- This wheel takes the drive from a 9-tooth steel pinion and hands it to a larger pinion fixed in its centre, inside a servo's gearbox.
- Driving pinion: module 0.4, 20 degrees, profile shift +0.5, centres 9.0 mm, reduction 4:1.
- Centre pinion: 10 teeth, module 0.5, shift +0.5, its end turned to 5.61 mm across the tips. It must not slip.
- Axial room: 2.5 mm between the gears below and a thrust flange above.
- A shaft collar 6.8 mm across stands 11.0 mm from the wheel's axis.
- At stall the driving pinion brings 0.35 N m, or 194 N at the teeth. Free speed is 400 rpm. Grease lubrication.
- 5,000 a year.

A 4:1 reduction from 9 teeth makes 36. I give them a shift of -0.5, which cancels the pinion's and keeps the centres at 9.0 mm. The tips are then 14.8 mm across and pass the collar by 11 - 3.4 - 7.4 = 0.2 mm.

The face is 2.2 mm, most of the 2.5 mm available, because 194 N is a heavy load for module 0.4: 88 N on each millimetre. For the same reason the steel is 16MnCr5, hobbed and case-hardened.

The centre carries up to 4 x 0.35 = 1.4 N m. A round press fit would rely on friction, so the hole is broached to the pinion's own tooth form, and the teeth carry the torque. An interference of 0.01 mm on the tips centres the pinion and holds it. The wheel is otherwise a plain disc, with two flat faces.

The part in build123d (millimetres):

```python
"""Third wheel."""

import math
from build123d import *

MESH_3 = (0.4, 9, 36, 0.5, -0.5)
MESH_4 = (0.5, 10, 34, 0.5, -0.5)
PRESSURE_ANGLE = 20
TIP_CUT = 0.1  # modules by which the pinions' tips are shortened
BACKLASH = 0.01  # off the teeth of each gear
THIRD_FACE = 2.2
THIRD_STUB = 5.6
UP = (Align.CENTER, Align.CENTER, Align.MIN)


def polar(radius, angle):
    return radius * math.cos(angle), radius * math.sin(angle)


def pinion_of(mesh):
    """Module, teeth, shift and backlash of a mesh's pinion."""
    return mesh[0], mesh[1], mesh[3], BACKLASH


def wheel_of(mesh):
    return mesh[0], mesh[2], mesh[4], BACKLASH


def tip_d(gear):
    module, teeth, shift, _ = gear
    return module * (teeth + 2 + 2 * shift - 2 * TIP_CUT * (shift > 0))


def root_d(gear):
    module, teeth, shift, _ = gear
    return module * (teeth - 2.5 + 2 * shift)


def tooth_gaps(gear, clearance=0):
    """The involute gaps of a spur gear, with round roots; a tooth points along +X."""
    module, teeth, shift, backlash = gear
    alpha = math.radians(PRESSURE_ANGLE)
    base, root = module * teeth / 2 * math.cos(alpha), root_d(gear) / 2 + clearance * module
    involute = lambda angle: math.tan(angle) - angle
    half_tooth = (math.pi / 2 + 2 * shift * math.tan(alpha) - backlash / module) / teeth + involute(alpha)
    half_gap = lambda r: math.pi / teeth - half_tooth + involute(math.acos(min(base / r, 1)))
    low, high = root + 0.25 * module, min(tip_d(gear) / 2 + 0.05 * module, module * (teeth / 2 + 1 + shift))
    radii = [max(low, base) + (high - max(low, base)) * (k / 4) ** 1.5 for k in range(5)]
    flanks = [[polar(r, side * half_gap(r)) for r in radii] for side in (1, -1)]
    feet = [polar(low, side * half_gap(low)) for side in (1, -1)]
    with BuildSketch() as gap:
        with BuildLine():
            for flank, foot in zip(flanks, feet):
                Spline(*flank)
                if base > low:
                    Line(foot, flank[0])
            ThreePointArc(feet[0], (root, 0), feet[1])
            Polyline(flanks[0][-1], (high + module, 0), flanks[1][-1])
        make_face()
    with BuildSketch() as gaps:
        with PolarLocations(0, teeth, 180 / teeth):
            add(gap.sketch)
    return gaps.sketch


def toothed_hole(mesh, stub_d):
    """The broached hole that takes a pinion's stub."""
    gaps = tooth_gaps(pinion_of(mesh), clearance=0.2)
    with BuildSketch() as hole:
        Circle(stub_d / 2)
        add(gaps, mode=Mode.SUBTRACT)
    return hole.sketch


mesh = MESH_3
face = THIRD_FACE
next_mesh = MESH_4
stub_d = THIRD_STUB

gear = wheel_of(mesh)
gaps, hole = tooth_gaps(gear), toothed_hole(next_mesh, stub_d)
with BuildPart() as part:
    Cylinder(tip_d(gear) / 2, face, align=UP)
    extrude(hole, face, mode=Mode.SUBTRACT)
    extrude(gaps, face, mode=Mode.SUBTRACT)

result = part.part
```
